This piece closes a CD player's 153 x 129 mm oval bottom case at z 13.2 (x, y from the spindle, z from the table) and carries its lid, whose skirt, 150.2 x 126.2 mm inside, ends at z 17.8, on two 2.5 mm pins along y at x −66, z 11, from y ±11.3 outward; open at 65°, the lid loads pins at y ±25.5 and stops at y ±11.9 by 45 N each. A deck with a 30 mm turntable rises through it, within x −61.5 to 14, y −17 to 25, and floats with 1.2 mm of play on mounts with 5.6 mm bores, ending at z 16.2, at (−42, −23), (−34, 31) and (10, 17.5), and a release knob slides 2.1 mm, guided at (66.5, ±7.2), to free the lid's 2 x 8.4 mm catch at x 70.8. Five 2 mm screws rise at (−44, ±36), (30, ±43) and (59, −16), four through a board topped at z 8; 200,000 a year. Two AA cells lie along y at x 29.7 and 44.5, z 8.85, in a bay at x 19.4 to 52.3, y ±28.5; this piece holds down the bay's door, whose 2.6 mm bead turns at x 21, z 1.5 on 1.9 mm end stubs in slots open at the top, and stops the door's latch, topped at z 12.8. Springs of 0.6 mm wire bear on it: the lid's two, round the pins, at x −63.7, and the knob's, coiled round (59.7, 7.2), at x 57.2. The lid's 17 mm ribbon at x −70 and its 3.6 mm switch peg at (51, −38.5) pass through it, and a power socket, 6.4 mm wide and topped at z 14.5, opens through the back (+y) rim at x −25.

Almost everything here hangs from one plate, so I mould it in one piece, in ABS, with a 1.3 mm top and 1.4 mm sides. The core forms the whole underside; only the pin holes need slides.

The hinge decides the ribs. Each pin sits in two cheeks, at y 10.6 to 13.2 and 17 to 19.4. With 45 N at y 25.5, the outer cheek takes 45 × 13.25 / 5.95 ≈ 100 N, or 17 MPa on its 2.5 x 2.4 mm bearing. Webs therefore tie the cheeks to the rim, and a brace runs from each hinge to the nearest screw boss.

The openings for deck and turntable leave the 1.2 mm of play all round. Star-shaped spigots enter the mounts without a thick lump of plastic. A lip 1.1 mm thick stands 0.3 mm inside the lid's skirt and takes sideways knocks; it stops short of the hinge end. Screw bosses are 4.6 mm across with 1.62 mm pilots, and four of them reach down to clamp the board. Two 2 mm pegs guide the knob and limit its stroke.

The model, in CadQuery:

```python
"""Middle case."""

import cadquery as cq
from math import atan2, cos, degrees, radians, sin, sqrt, tan

A, B = 76.5, 64.5
WALL, RIB, DRAFT, PLAY = 1.4, 1.3, 0.7, 0.3
SEAM_Z = 13.2
CEILING_Z = 16.2
WELL_Z = 17.5
REVEAL, EASE = 0.3, 0.7  # the middle case stands back, most at the hinge end, where the lid's tip swings past
BOARD_SCREWS = [(-44, -36), (-44, 36), (30, -43), (30, 43)]
CASE_SCREWS = [*BOARD_SCREWS, (59, -16)]
TABS = [-42, 42]  # along the front and back rims
HINGE_X, HINGE_Z, LID_SWING = -66, 11, 65
ARM_Y = (24, 27)
HINGE_SLOT_Y = (22.5, ARM_Y[1] + PLAY)
CHEEKS_Y, CHEEK_R, PIN_Y = [(10.6, 13.2), (17, 19.4)], 2.7, 11.3
PIN_HOLE_D = 2.6
STOP_X = (-63.3, -61.2)
STOP_Y = CHEEKS_Y[0]
STOP_Z = 18.8
LOOP_X = (69.8, 71.8)
LOOP_HALF = 4.2
LOOP_PLAY = 0.6
LIP_X, LIP_T, LIP_Z = -56, 1.1, 19  # a lip of the middle case, inside the skirt, takes knocks on the shut lid
SWITCH_AT = (51, -38.5)
BOARD_T = 0.8
RIBBON_HALF = 9.3
RIBBON_SLOT_X = -70
KNOB_HALF = 10
KNOB_STROKE = 2.1
KNOB_Z = 14.6
KNOB_FACE_X = 74.8
PEG_X, PEG_Y, PEG_D = 66.5, 7.2, 2
LATCH_POST_X, LATCH_POST_Z, LATCH_LEVER = 59.7, 12.9, 5
BAY_X = (19.4, 52.3)
BAY_HALF = 28.5
CELL_X = (29.7, 44.5)
CELL_Z = 8.85
DOOR_Z = 0.2
DOOR_T = 1.3
DOOR_AXIS_X, DOOR_AXIS_Z = BAY_X[0] + PLAY + DOOR_T, DOOR_Z + DOOR_T
CLIP_TOP_Z = 12.8
DECK = [(0, -14), (-12, -14), (-16, -17), (-52, -17), (-61.5, -7), (-61.5, 7), (-46, 25), (-11, 25), (0, 14)]
DECK_NOSE_R = 14
DECK_PLAY = 1.2
MOUNTS = [(-42, -23), (-34, 31), (10, 17.5)]
SPIGOT_D = 5.6
SPIGOT_H = 1.2
TABLE_D = 30
MAIN_Z = 7.2
MAIN_TOP = MAIN_Z + BOARD_T


def turned(x, y, angle):
    return cq.Location(cq.Vector(x, y, 0), cq.Vector(0, 0, 1), angle)


def on_rim(x, back=0, side=1):
    """A place on the rim at x, moved inward by back; its -y points outward."""
    y = side * B * sqrt(1 - (x / A) ** 2)
    return turned(x, y, degrees(atan2(y / B**2, x / A**2)) + 90) * cq.Location(cq.Vector(0, back, 0))


DC_AT, DC_BODY = on_rim(-25, 0.5), (6.4, 11.5, 6.5)
LID_WIRE, LID_COIL_R, LID_COIL_Y = 0.6, 2, 19.75
LATCH_WIRE = 0.6
LATCH_COIL_R = 2.2


def oval(rows, shift=0):
    """A loft through ellipses; shift moves the last one along x."""
    wires = [
        cq.Wire.makeEllipse(a, b, cq.Vector(shift * (row is rows[-1]), 0, z), cq.Vector(0, 0, 1), cq.Vector(1, 0, 0))
        for row in rows
        for a, b, z in [row]
    ]
    return cq.Workplane(obj=cq.Solid.makeLoft(wires, True))


def block(xs, ys, z0, z1, draft=DRAFT, at=cq.Location()):
    """A rib or pocket that has its sizes at z0 and narrows toward z1."""
    long, wide = xs[1] - xs[0], ys[1] - ys[0]
    d = abs(z1 - z0) * tan(radians(draft))
    return (
        cq.Workplane(cq.Plane(at))
        .workplane(offset=z0)
        .center(sum(xs) / 2, sum(ys) / 2)
        .rect(long, wide)
        .workplane(offset=z1 - z0)
        .rect(long - 2 * d, wide - 2 * d)
        .loft(ruled=True, combine=False)
    )


def posts(places, d, z0, z1, draft=DRAFT):
    """Bosses, pins or holes that have their diameter at z0 and narrow toward z1."""
    high = abs(z1 - z0)
    way = cq.Vector(0, 0, 1 if z1 > z0 else -1)
    starts = [cq.Vector(x, y, z0) for x, y in places]
    if draft:
        end_r = d / 2 - high * tan(radians(draft))
        solids = [cq.Solid.makeCone(d / 2, end_r, high, start, way) for start in starts]
    else:
        solids = [cq.Solid.makeCylinder(d / 2, high, start, way) for start in starts]
    return cq.Workplane().newObject(solids)


def along_y(x, z, d, ys):
    return cq.Workplane("XZ", origin=(x, max(ys), z)).circle(d / 2).extrude(abs(ys[1] - ys[0]))


def profile(points, half, y=0):
    """An outline in x and z, extruded to both sides of y."""
    return cq.Workplane("XZ", origin=(0, y, 0)).polyline(points).close().extrude(half, both=True)


def span(half, middle=0):
    return middle - half, middle + half


def both(ys):
    return [ys, (-ys[1], -ys[0])]


def swung(x, z, pivot=(HINGE_X, HINGE_Z), angle=LID_SWING):
    """Where a place on the lid lies when it is open."""
    dx, dz = x - pivot[0], z - pivot[1]
    c, s = cos(radians(angle)), sin(radians(angle))
    return pivot[0] + dx * c - dz * s, pivot[1] + dx * s + dz * c


a, b = A - REVEAL, B - REVEAL
seat_x = HINGE_X + LID_COIL_R + LID_WIRE / 2

case = oval([(a, b, SEAM_Z), (a - EASE - 0.15, b - 0.35, WELL_Z)], shift=EASE)

hollow = oval([(a - WALL, b - WALL, SEAM_Z), (a - WALL - 0.65, b - WALL - 0.3, CEILING_Z)], shift=0.5)
for ys in [*both(CHEEKS_Y[0]), *both(CHEEKS_Y[1])]:  # webs from the hinge cheeks to the rim
    hollow = hollow.cut(block((-A, HINGE_X), ys, SEAM_Z, CEILING_Z, -DRAFT))
case = case.cut(hollow)

lip = (
    oval([(A - inset, B - inset, z) for inset, z in ((WALL + PLAY, WELL_Z), (WALL + PLAY + 0.05, LIP_Z - 0.5), (WALL + PLAY + 0.4, LIP_Z))])
    .cut(oval([(A - inset, B - inset, z) for inset, z in ((WALL + PLAY + LIP_T, WELL_Z), (WALL + PLAY + LIP_T - 0.05, LIP_Z))]))
    .cut(block((-A, LIP_X), span(B), WELL_Z, LIP_Z, 0))
)
case = case.union(lip)

for x, y in MOUNTS:  # spigots for the cushions, of three crossed ribs
    for turn in (0, 60, 120):
        case = case.union(block(span(SPIGOT_D / 2), span(RIB / 2), CEILING_Z, CEILING_Z - SPIGOT_H, 10, turned(x, y, turn)))

low, high = swung(STOP_X[0], STOP_Z - 0.3), swung(STOP_X[0], STOP_Z + 3.5)
for y in span(sum(STOP_Y) / 2):  # seats for the lid's stop lugs
    case = case.cut(profile([low, high, (low[0] + 1.4, high[1])], (STOP_Y[1] - STOP_Y[0]) / 2 + 0.5, y))

for x in TABS:  # these centre it in the bottom case's rim
    for side in (-1, 1):
        case = case.union(block(span(2.5), (0, 1.2), CEILING_Z, SEAM_Z - 1.5, at=on_rim(x, WALL + 0.15, side)))

# screw bosses, which clamp the main board
case = (
    case.union(posts(BOARD_SCREWS, 4.6, CEILING_Z, MAIN_TOP))
    .union(posts(CASE_SCREWS[-1:], 4.6, CEILING_Z, MAIN_Z))
    .cut(posts(CASE_SCREWS, 1.62, MAIN_Z, CEILING_Z, 0.55))
)

# hinge cheeks, with a seat for the lid spring's leg
for cheek in CHEEKS_Y:
    for ys in both(cheek):
        case = case.union(block(span(CHEEK_R, HINGE_X), ys, HINGE_Z, CEILING_Z, -DRAFT))
        case = case.union(along_y(HINGE_X, HINGE_Z, 2 * CHEEK_R, ys))
for ys in both((CHEEKS_Y[0][0] + 0.3, LID_COIL_Y + 1.5)):
    case = case.union(block((seat_x - 0.03, seat_x + RIB), ys, CEILING_Z, MAIN_TOP + 1))
for side, (x, y) in zip((-1, 1), BOARD_SCREWS):  # a brace from each hinge to its screw boss
    start = cq.Vector(seat_x + 0.4, side * CHEEKS_Y[1][0], 0)
    way = cq.Vector(x, y, 0) - start
    brace_at = turned(start.x, start.y, degrees(atan2(way.y, way.x)))
    case = case.union(block((0, way.Length - 1.5), span(0.8), CEILING_Z, MAIN_TOP + 1, at=brace_at))
for ys in both((PIN_Y, LID_COIL_Y)):
    case = case.cut(along_y(HINGE_X, HINGE_Z, PIN_HOLE_D, ys))

# guide pegs for the knob; post and seat for its spring; the seat also stops the door
case = (
    case.union(posts([(PEG_X, -PEG_Y), (PEG_X, PEG_Y)], PEG_D, CEILING_Z, KNOB_Z - 0.05, 0))
    .union(posts([(LATCH_POST_X, PEG_Y)], 3.2, CEILING_Z, LATCH_POST_Z))
    .union(block((BAY_X[1] + 2, LATCH_POST_X - LATCH_COIL_R - LATCH_WIRE / 2), span(0.55, PEG_Y - LATCH_LEVER), CEILING_Z, CLIP_TOP_Z + 0.1, 0))
)

# posts that keep the door's pivots down in their slots
case = case.union(posts([(DOOR_AXIS_X + 0.1, y) for y in span(BAY_HALF - 1.6)], 2.6, CEILING_Z, DOOR_AXIS_Z + DOOR_T + 0.15))
for y in span(15):  # ribs that keep the inner cell off the door's bead
    case = case.union(block((BAY_X[0] + 0.5, CELL_X[0] - 7.3), span(RIB / 2, y), CEILING_Z, CELL_Z - 1.5))
# stops the deck's nose, below the turntable
case = case.union(block((DECK_NOSE_R + DECK_PLAY, BAY_X[0] - WALL - 2 * PLAY), span(7), CEILING_Z, CEILING_Z - RIB))

# openings for the deck, the ribbon, the lid's loop and its switch peg
deck_opening = (
    cq.Workplane("XY", origin=(0, 0, CEILING_Z))
    .polyline(DECK[::-1])
    .threePointArc((DECK_NOSE_R, 0), DECK[-1])
    .close()
    .offset2D(DECK_PLAY, "arc")
    .extrude(WELL_Z - CEILING_Z)
)
case = (
    case.cut(deck_opening)
    .cut(posts([(0, 0)], TABLE_D + 2 * DECK_PLAY, CEILING_Z, WELL_Z, -5))  # the turntable has the deck's play all round
    .cut(block(span(1.2, RIBBON_SLOT_X), span(RIBBON_HALF), CEILING_Z, WELL_Z, 0))
    .cut(block((LOOP_X[0] - LOOP_PLAY, LOOP_X[1] + LOOP_PLAY), span(LOOP_HALF + LOOP_PLAY), CEILING_Z, WELL_Z, 0))
    .cut(block(span(2.8, SWITCH_AT[0]), span(2.8, SWITCH_AT[1]), CEILING_Z, WELL_Z, 0))
)

# openings in the rim: knob, power socket and the two hinge slots
case = case.cut(block((KNOB_FACE_X - KNOB_STROKE - PLAY, A + 2), span(KNOB_HALF + PLAY), SEAM_Z, CEILING_Z))
case = case.cut(block(span(DC_BODY[0] / 2 + PLAY), (-3, 3), SEAM_Z, MAIN_TOP + DC_BODY[2] + PLAY, 0, DC_AT))
for ys in both(HINGE_SLOT_Y):
    case = case.cut(block((-A, HINGE_X + 4), ys, SEAM_Z, WELL_Z))

result = case
```
